A trumpet valve's piston slides in a casing and carries a casting with three air passages. This is its outer body. Heights are from the face that the casting stands on; angles run counterclockwise from above.

- Casing bore: 17 mm, tolerance +0.011 mm. Oil alone seals; play between 0.01 and 0.04 mm.
- The casting is 15.9 mm across. Its 11.5 mm ports lie at 315° (11.4 and 27.4 mm), 225° (20.9 and 36.9 mm) and 60° (24.4 and 42.9 mm). It is brazed in from the ports.
- It stands only on a 4.5 mm round pad, 5 mm off the axis at 315°. A 2.9 mm peg under the middle of the pad sets its angle.
- A barrel with a 15.9 mm foot, 3.5 mm long, enters from above and seats at 59.4 mm. A 1.5 mm pin at 0°, 1.75 mm lower, fixes it.
- Air must pass through the bottom.
- Two other pistons look alike; an owner must tell this one, the first, by eye.
- It rises and falls 16 mm, many times a second. Wet; 400 a year.

Speed asks for little mass, and the seal for an exact outside. So this is a thin shell of nickel silver, which wears well against a brass casing. It is bored to 16 mm and ground to 16.986 mm after the casting is brazed in, as the heat would spoil a finished size. The wall is then 0.49 mm, and the least play 0.014 mm.

The shell is 60 mm long: 59.4 mm up to the barrel's seat, and a floor of 0.6 mm. Six 11.7 mm holes lie over the casting's ports and are 0.1 mm a side wider, so each seam lies in sight at a rim. The peg drops into a 3 mm hole in the floor, and a 1.55 mm hole near the top takes the pin.

One 4 mm vent in the floor, opposite the peg, lets air through. It also marks the piston: one hole for the first valve. The lower edge has a 0.5 mm chamfer, to enter the casing easily. The upper one has 0.2 mm.

The part in CadQuery (millimetres):

```python
"""First piston. A thin shell with six ports; the air above it breathes past the casting and through its floor.

The face that the casting stands on is at z = 26.6 here, not at 0."""

from math import cos, radians, sin
import cadquery as cq

BORE = 11.7  # medium-large bore
SOLDER_GAP = 0.05
EDGE = 0.2
CASING_D = 19.5
CASING_BORE = 17
LOOP_Z, LOOP_RISE = {1: 35, 2: 39, 3: 40}, 18.5  # the lower leg, and the upper above it
LOOP_ANGLE = {1: 60, 2: 65, 3: 225}  # the first and second, toward +y
INLET = {3: (135, 47), 2: (225, 40), 1: (225, 47.5)}  # the third, toward +y
OUTLET = {3: (315, INLET[2][1]), 2: (315, INLET[1][1]), 1: (315, 38)}
STROKE = 16
PISTON_PLAY = 0.014  # the least on diameter: the piston is h6 and its casing H6
PISTON_D, PISTON_Z0, PISTON_Z1 = CASING_BORE - PISTON_PLAY, 26, 86  # ground after brazing
SHELL_BORE, SHELL_FLOOR, REAM_SHORT = 16, 0.6, 0.5
SHELL_VENT_D, SHELL_VENT_R = 4, 4  # one, two or three vents in its floor tell which valve a piston belongs to
WINDOW, WINDOW_D = (270, LOOP_Z[3] + STROKE), 8  # opens the third piston's two ports that meet into one window
PAD_R = 5
PEG_HOLE = 3
FLOOR_Z = PISTON_Z0 + SHELL_FLOOR
BARREL_BORE = 11.5
BARREL_LAP = 3.5
PIN_D, PIN_L, PIN_Z = 1.5, 2.6, PISTON_Z1 - BARREL_LAP / 2  # toward +x; it sets the barrel's angle to the ports


def polar(radius, angle):
    return radius * cos(radians(angle)), radius * sin(radians(angle)), 0


def ports(valve):
    return INLET[valve], OUTLET[valve], *((LOOP_ANGLE[valve], LOOP_Z[valve] + rise) for rise in (0, LOOP_RISE))


def mouths(valve):
    """The piston's ports in pairs. Up: inlet to outlet. Down: the lower of them to the lower loop port, and the higher to the upper."""
    low, high = sorted(ports(valve)[:2], key=lambda port: port[1])
    pairs = ((low, high), (low, ports(valve)[2]), (high, ports(valve)[3]))
    return [[(angle, z + lift) for angle, z in pair] for pair, lift in zip(pairs, (0, STROKE, STROKE))]


def openings(valve):
    """For each passage, the holes in the shell: (mouth, diameter)."""
    holes = [[(mouth, BORE) for mouth in pair] for pair in mouths(valve)]
    if valve == 3:
        holes[1].insert(0, (WINDOW, WINDOW_D))
    return holes


def pad_angle(valve):
    return mouths(valve)[0][0][0]


def vents(valve):
    return [polar(SHELL_VENT_R, pad_angle(valve) + 360 * (k + 0.5) / valve) for k in range(valve)]


def facing(port):
    angle, z = port
    return cq.Plane(origin=(0, 0, z), xDir=(0, 0, 1), normal=polar(1, angle))


def make_piston_blank(d=PISTON_D):
    r, inside, floor = d / 2, SHELL_BORE / 2, FLOOR_Z
    return (
        cq.Workplane("XZ")
        .polyline([(0, PISTON_Z0), (r - 0.5, PISTON_Z0), (r, PISTON_Z0 + 0.5), (r, PISTON_Z1 - EDGE), (r - EDGE, PISTON_Z1), (inside, PISTON_Z1),
                   (inside, floor + REAM_SHORT), (inside - 0.25, floor + REAM_SHORT), (inside - 0.25, floor), (0, floor)])
        .close()
        .revolve(360, (0, 0, 0), (0, 1, 0))
    )


def pin_hole():
    return (
        cq.Workplane("YZ", origin=(BARREL_BORE / 2 - 1, 0, PIN_Z))
        .circle((PIN_D + SOLDER_GAP) / 2)
        .extrude(2 * PIN_L)
    )


valve = 1

piston = make_piston_blank()
for mouth, d in sum(openings(valve), []):
    piston = piston.cut(cq.Workplane(facing(mouth)).circle(d / 2).extrude(CASING_D))

floor_plane = cq.Workplane("XY", origin=(0, 0, PISTON_Z0))
piston = piston.cut(floor_plane.pushPoints(vents(valve)).circle(SHELL_VENT_D / 2).extrude(SHELL_FLOOR))
piston = piston.cut(floor_plane.pushPoints([polar(PAD_R, pad_angle(valve))]).circle(PEG_HOLE / 2).extrude(SHELL_FLOOR))
piston = piston.cut(pin_hole())

result = piston
```
